To fold an arm of our spraying drone, the user pulls a spring-loaded lock pin with finger and thumb, often in wet gloves. We need the grip for that pin: six per aircraft, 1,800 a year.

The pin ends in a 5 mm shoulder and an M4 thread 6.5 mm long. The shoulder stands 0.8 mm proud of the flat face of the hinge, and sinks toward it as the lock wears in; the grip must never hold the pin back. The spring resists with 8 N at rest and 17 N after the full 5.5 mm of travel. Thread locker secures the joint. Pesticide, mud and hose water reach it, and it should be easy to spot against a dark arm.

Seventeen newtons is an easy pull if a gloved fingertip can get behind the head, so the shape is a mushroom. A neck of 8 mm runs for 6 mm, then flares at 45° to a 14 mm head. With the 0.8 mm gap, the head's edge stands 9.8 mm off the hinge, and the slope lets mud wash out from behind it.

The neck seats on the pin's shoulder, so the whole 0.8 mm stays free for wear. It leaves 2 mm of wall round the M4 thread. The tapped hole is threaded for 7.5 mm, a millimetre more than the pin's thread, so the knob always meets the shoulder first. The outer rim is chamfered 1 mm for the fingers.

All of it is round, so it is turned and tapped from 6061 bar, 13 mm long, then tumbled bright and clear anodised, 10 µm thick, to show against the dark arm. Left bare, it would pit and turn dull under pesticide, above all under copper sprays.

CAD program (CadQuery, mm):

```python
"""Lock knob."""

import cadquery as cq

M3, M4, M5 = 3, 4, 5
PITCH = {M3: 0.5, M4: 0.7, M5: 0.8}
KNOB_NECK, KNOB_D, KNOB_L, KNOB_HEAD, KNOB_TAP = 8, 14, 13, 4, 7.5


def turned(*points):
    """A solid of revolution about z through (diameter, z) points."""
    return (
        cq.Workplane("XZ")
        .polyline([(d / 2, z) for d, z in points])
        .close()
        .revolve(360, (0, 0), (0, 1))
    )


KNOB = [(KNOB_NECK, 0), (KNOB_NECK, KNOB_L - KNOB_HEAD - 3), (KNOB_D, KNOB_L - KNOB_HEAD), (KNOB_D, KNOB_L - 1), (KNOB_D - 2, KNOB_L)]

result = (
    turned((0, 0), *KNOB, (0, KNOB_L))
    .cut(cq.Workplane("XY").circle(M4 / 2).extrude(KNOB_TAP))
    .cut(cq.Workplane("XY").circle((M4 - PITCH[M4]) / 2).extrude(KNOB_TAP + 2))
)
```
